The fan of a robot vacuum blows into an open-topped ABS tray that leads the air to the floor vents, and the tray needs a tight lid that holds against 1,500 Pa. Seen from above, in mm from the robot's centre, the tray's outer edge runs through (−60.8, −34.5), (−45.9, −19.7), (−78.5, 12.9), (−78.5, 88.1), (−106.1, 88.1), (−106.1, 51.1), (−99.5, 51.1) and (−99.5, 4.2); its sides lean, so at the rim the outer faces stand 0.23 mm inside that line and the inner ones 1.6 mm, which leaves walls 1.4 mm thick with 1.2 mm inside corners, and its rim lies 61.8 mm above the floor, with the robot's shell at 65. The lid is never opened again, and 100,000 are needed each year.

Since the joint is permanent, I use the tray's own material, ABS, and weld the two. That needs no seal or screws, and there is no height for them anyway. At 100,000 a year the weld is ultrasonic, which needs a bead to melt. A plate that lay flat on the rim would have none, and its weld would be patchy and could leak. The plate's underside therefore has a triangular bead, 0.4 mm high and 0.8 mm wide, all round, with its tip 0.7 mm in from the edge, near the middle of the tray's wall.

The lid is a flat moulded plate, 1.6 mm thick. It ends at 63.4 mm, or up to 0.13 mm higher with the film that the melted bead leaves on the rim, so about 1.5 mm remains under the shell. Its edge stands 0.25 mm inside the tray's widest line, which is only 0.02 mm inside the rim. The two are thus flush, and the play of the ridge below can make the lid stick out by just under 0.1 mm, which touches nothing.

A ridge under the plate, 1.2 mm wide and 1.2 deep, follows the tray's inner wall with 0.1 mm of play. It places the lid before welding, when the plate still stands 0.4 mm up on its bead and the ridge reaches 0.8 mm into the tray, and it shields the joint from the air stream.

The pressure acts on about 2,500 mm², so it lifts the lid with 3.8 N, spread over the whole rim. The plate spans only about 20 mm between most walls and needs no ribs.

The model, in build123d:

```python
"""Exhaust cover."""

import math
from build123d import *

R = 160
DRAFT = 1
COVE = 1.2


def polar(at, length, angle):
    return at[0] + length * math.cos(math.radians(angle)), at[1] + length * math.sin(math.radians(angle))


def bearing_to(a, b):
    return math.degrees(math.atan2(b[1] - a[1], b[0] - a[0]))


def swung(point, pivot, angle):
    return polar(pivot, math.dist(point, pivot), bearing_to(pivot, point) + angle)


FAN_AT = (-14, -31)
FAN_TURN = 135
NOZZLE = (34, 19.2, 30.9)
DUCT_WALL = 1.6
OUTLET = (-44, 16, 54.3, 61.8)
EXHAUST_X = (-99.5, -78.5)
CHIMNEY = (-106, -78.6, 51.2, 88)


def poly(*corners, r=0):
    with BuildSketch() as sketch:
        with BuildLine():
            Polyline(*corners, close=True)
        make_face()
        if r:
            fillet(sketch.vertices(), r)
    return sketch.sketch


def drafted(sketch, z0, z1, draft=DRAFT, on=Plane.XY):
    """Solids that have the sketch's size at z0 and narrow by the draft toward z1."""
    rise, solids = Vector(0, 0, abs(z1 - z0)), []
    for face in sketch.faces():
        face = face if face.normal_at().Z > 0 else -face
        solid = Solid.extrude_taper(face, rise, draft) if draft else Solid.extrude(face, rise)
        if (solid.center().Z > 0) != (z1 > z0):
            solid = solid.mirror(Plane.XY)
        solids.append(solid.moved(on.location * Pos(0, 0, z0)))
    return solids


def pad(sketch, z0, z1, draft=DRAFT, on=Plane.XY):
    add(drafted(sketch, z0, z1, draft, on))


def on_fan(along, across):
    """A point by its distances from the fan's axis, along and across its nozzle."""
    return swung((FAN_AT[0] + along, FAN_AT[1] + across), FAN_AT, FAN_TURN)


def fan_strip(start, end, half):
    middle = (NOZZLE[1] + NOZZLE[2]) / 2
    return [on_fan(start, middle + half), on_fan(end, middle + half), on_fan(end, middle - half), on_fan(start, middle - half)]


EXHAUST_HALF = (EXHAUST_X[1] - EXHAUST_X[0]) / 2
EXHAUST_SOCKET = 3.4
BEAD_INSET, BEAD_WIDTH, BEAD_HIGH, BEAD_SLOPE = 0.55, 0.8, 0.4, 42      # the slope, in degrees, leaves the tip just blunt


def exhaust_end(inset):
    """The tray's wide end, over the floor vents, as x, x, y, y."""
    return CHIMNEY[0] - 0.1 + inset, EXHAUST_X[1] - inset, CHIMNEY[2] - 0.1 + inset, CHIMNEY[3] + 0.1 - inset


def exhaust_outline(inset, r=0):
    outer, _, _, inner = fan_strip(NOZZLE[0] - EXHAUST_SOCKET + inset, R, EXHAUST_HALF - inset)
    left, right, front, rear = exhaust_end(inset)
    bend = lambda start, x: polar(start, (x - start[0]) / math.cos(math.radians(FAN_TURN)), FAN_TURN)
    x = EXHAUST_X[0] + inset
    return poly(outer, inner, bend(inner, right), (right, rear), (left, rear), (left, front), (x, front), bend(outer, x), r=r)


roof = OUTLET[3]
with BuildPart() as cover:
    pad(exhaust_outline(0.25), roof, roof + DUCT_WALL)
    # bead for the ultrasonic weld, as moulded; it melts on the tray's rim
    run = BEAD_HIGH * math.tan(math.radians(BEAD_SLOPE))
    pad(exhaust_outline(BEAD_INSET), roof, roof - BEAD_HIGH, BEAD_SLOPE)
    add(drafted(exhaust_outline(BEAD_INSET + BEAD_WIDTH - run), roof - BEAD_HIGH, roof, BEAD_SLOPE), mode=Mode.SUBTRACT)
    # ridge that places the lid
    pad(exhaust_outline(DUCT_WALL + 0.1, COVE) - exhaust_outline(DUCT_WALL + 1.3), roof, roof - 1.2, 0)

result = cover.part
```
